The joint of our pliers needs a pin that keeps two lapped levers together and lets one of them swing, for the life of the tool and with no adjustment. Heights are from the lap plane, front positive.

- Swinging lever: bore 6.5 mm, with a 0.5 mm chamfer at the front; counterbore 15 mm, floor at +5.05 with a 0.5 mm radius in its corner, front face at +6.75. Nothing may stand proud of that face.
- Seat behind the other lever: its collar face is at −0.4. From there a 4.5 mm hole, with a 0.3 mm chamfer at its mouth, runs back to −5.8, where a 90° countersink opens to 6.2 mm. The pin must be fixed to this seat. Behind −5.8 is a 6.8 mm well, the only access, and a spring stands on its floor.

The lever needs 0.03 mm under the pin's head. Worst case, an empty squeeze puts an estimated 3.7 kN across the pin and 0.9 kN along it. 100,000 a year.

Since nothing may be adjusted, the fixed play has to come from the pin's own length. I make it a shoulder rivet. The shoulder bears on the seat's collar at −0.4 and the head's underside stands at +5.08, so the lever keeps its 0.03 mm however hard the rivet is closed.

The journal is 6.4 mm, with 0.1 mm play in the bore. The 14.8 mm head fills the counterbore flush, and the 0.5 mm radius beneath it fits the bore's chamfer. The tail is 4.48 mm, a close fit in the seat. In plain shear it sees 3,700 / 15.8 = 234 MPa; bending adds to that.

Only a straight punch reaches down the well, so the tail's end is hollow, 2.5 mm across with a 1 mm wall, and flares into the countersink flush with the floor.

It is cold headed from 42CrMo4 wire and ground. The head, journal and tail's root are hardened to 34 HRC, and the end is annealed for flaring.

The model, in OpenSCAD:

```openscad
// Pivot pin. A shoulder rivet: the spring seat is clamped between its shoulder and its flared end.

$fn = 96;

HALF_THICK = 6.75;  // 13.5 over the joint
ROOT_ROUND = 0.5;  // under the head, against quench cracks
HEAD_BORE = 15;
HEAD_ROUND = 0.5;
BORE = 6.5;
HEAD_DEPTH = 1.7;
PIN_PLAY = 0.1;
PLAY = 0.2;
END_PLAY = 0.03;
SHOULDER_Z = -0.4;
TAIL_BORE = 4.5;
TAIL_PLAY = 0.02;
TAIL_ROUND = 0.3;
// the tail's hollow end is flared into the seat's countersink
HOLLOW_D = 2.5;
HOLLOW_Z = -4.4;
FLARE_D = 6.2;
FLARE_BORE = 4;
SPRING_TOP = -5.8;
NECK_Z = HALF_THICK - HEAD_DEPTH + END_PLAY;
TAIL_D = TAIL_BORE - TAIL_PLAY;

// Points of an arc about c, from angle a to angle b
function arc(c, r, a, b, steps = 24) =
    [for (i = [0:steps]) let (t = a + (b - a) * i / steps) c + r * [cos(t), sin(t)]];

// Head, journal, shoulder and hollow tail as corners [radius, z]
head = (HEAD_BORE - PLAY) / 2;
journal = (BORE - PIN_PLAY) / 2;
tail = TAIL_D / 2;
hollow = HOLLOW_D / 2;
flare = [
    [tail, SPRING_TOP + FLARE_D / 2 - tail],
    [FLARE_D / 2, SPRING_TOP],
    [FLARE_BORE / 2, SPRING_TOP],
    [hollow, SPRING_TOP + FLARE_BORE / 2 - hollow]
];
profile = [
    [0, HALF_THICK],
    // both rims of the head
    each arc([head - HEAD_ROUND, HALF_THICK - HEAD_ROUND], HEAD_ROUND, 90, 0),
    each arc([head - HEAD_ROUND, NECK_Z + HEAD_ROUND], HEAD_ROUND, 0, -90),
    // journal under the head
    each arc([journal + ROOT_ROUND, NECK_Z - ROOT_ROUND], ROOT_ROUND, 90, 180),
    [journal, SHOULDER_Z],
    // tail under the shoulder
    each arc([tail + TAIL_ROUND, SHOULDER_Z - TAIL_ROUND], TAIL_ROUND, 90, 180),
    each flare,
    [hollow, HOLLOW_Z],
    [0, HOLLOW_Z]
];

module pivot_pin() {
    rotate_extrude()
        polygon(profile);
}

pivot_pin();
```
